The magnets of an outrunner motor need a ring round them that holds them against rotation and closes their magnetic circuit.

Measure from the bell's shoulder, on which the ring stands:
- The bell is aluminium, 108 mm outside. Its spigot is 104.07 mm and 5 mm high; coatings on both pieces add another 0.03 mm to the fit.
- 32 magnets, alternating north and south, stand from 3.5 to 14.5 mm. They are 7.6 mm wide, with backs curved to radius 51.95, and are glued in. Their field is about 0.9 T.
- The fixed frame begins at 15.8 mm.

It turns at up to 6,050 rpm and passes 4 N m to the bell. Each magnet pushes outward with 19 N. The outside is open to spray, down to -20 °C. We build 3,000 motors a year, with one ring each.

Only a magnetic material will do, so the ring is S355, a low-carbon steel. Half of each pole's flux runs along the wall to the next magnet. At 2 mm thick and 15 mm high the wall carries 0.9 × 3.8 × 11 / (2 × 15) = 1.25 T, below saturation.

The height covers the magnets with 0.5 mm to spare and stays 0.8 mm below the frame. The outside follows the bell at 108 mm.

The 104 mm bore does two jobs: a press fit on the spigot, and 0.05 mm of glue behind the magnets. With coatings the interference is 0.10 mm. Even if the spigot did not give at all, that is 0.10/104 × 205,000 = 197 MPa, safe in this steel.

Turning from tube wastes little. Bore and outside are cut in one chucking, so the wall is even and the rotor starts near balance. Zinc plating covers all of it, the bore too. Both ends have 0.3 mm chamfers, which help the pressing.

The part in CadQuery (millimetres):

```python
"""Magnet ring."""

import cadquery as cq

OUTER_R = 54
EDGE = 0.3  # broken edges and lead-ins
RING_IN_R = 52
RING_H = 15

result = (
    cq.Workplane("XY")
    .circle(OUTER_R)
    .circle(RING_IN_R)
    .extrude(RING_H)
    .edges("%CIRCLE")
    .chamfer(EDGE)
)
```
